- Keeps a side sensor's lead dry where it crosses a scrubber's water tank.
- Distances run inward from the tank's outer flank:
  - flank wall, polyethylene, 0 to 6 mm;
  - water between the walls;
  - wall of a dry cable trench, also 6 mm thick, its dry face at about 57 mm.
- The sensor's plate lies flat on the flank and covers the opening. Its plug needs a 16 mm passage.
- The trench runs on inward for more than 150 mm. It is open at the top, 36 mm wide there and 53 mm deep; the passage's axis lies 35 mm below the top.
- The joint must stay tight for the machine's life, with slosh and van journeys, at 0 to 40 °C.
- 600 a year, two in each machine.

A rubber grommet in each wall would leave the lead in the water, and two seals to age. A tube welded into both walls makes the passage part of the tank. For that it has to be the tank's own material, so it is HDPE, joined with hot air.

The bore is the 16 mm that the plug needs. A wall of 2 mm makes it 20 outside. The water's head here is only some centimetres, so pressure doesn't size the wall; the weld does, and 2 mm gives it something to melt into.

Its length is 66. The outer end lies flush with the flank, so the sensor's plate still sits flat once the weld's bead is trimmed level. But at a hole with a square edge, trimming takes away nearly all of the weld, and the joint can't be relied on to stay tight. So the tank's designer is asked to countersink the hole's edge at 90 degrees, 3 mm deep and 26 mm across; the rod fills that groove, and the plate still covers it. The inner end stands about 9 mm into the trench, where moulding tolerance is taken up. A trench that is 36 mm wide and 53 mm deep right to its end leaves only 8 mm under the tube and 7 mm beside it, too little for nozzle and rod: the weld can't run all round, and the joint can't be made tight. So the tank's designer is also asked to widen the outer 80 mm of the trench from 36 to 80 mm, evenly about the tube, and to lower its floor there by 22 mm. That gives about 30 mm under the tube and beside it, enough for a bent nozzle, the rod and a mirror to check the underside. The trench's end wall stays where it is, and so the tube keeps its length. The tank is still drawn with the square edge and the narrow trench; until both are changed, the tube can't be welded in tight. Sawing to length is the only work on the tube itself.

The part in OpenSCAD (millimetres):

```openscad
// Flank sleeve. z = 0 is the flank's outer face and z points out of the tank, so the tube runs inward to z = -66.

$fn = 96;

BASE_HALF = 396;
TRENCH_OUT = 340;
FLANK_LEAD = 16;
// the tube's outside diameter and its length
FLANK_SLEEVE_D = 20;
FLANK_SLEEVE_L = BASE_HALF - TRENCH_OUT + 10;
eps = 0.01;

// A washer, spacer, insert or bearing ring.
module ring(bore, d, z0, z1) {
    translate([0, 0, z0])
        difference() {
            cylinder(d = d, h = z1 - z0);
            translate([0, 0, -eps])
                cylinder(d = bore, h = z1 - z0 + 2 * eps);
        }
}

ring(FLANK_LEAD, FLANK_SLEEVE_D, -FLANK_SLEEVE_L, 0);
```
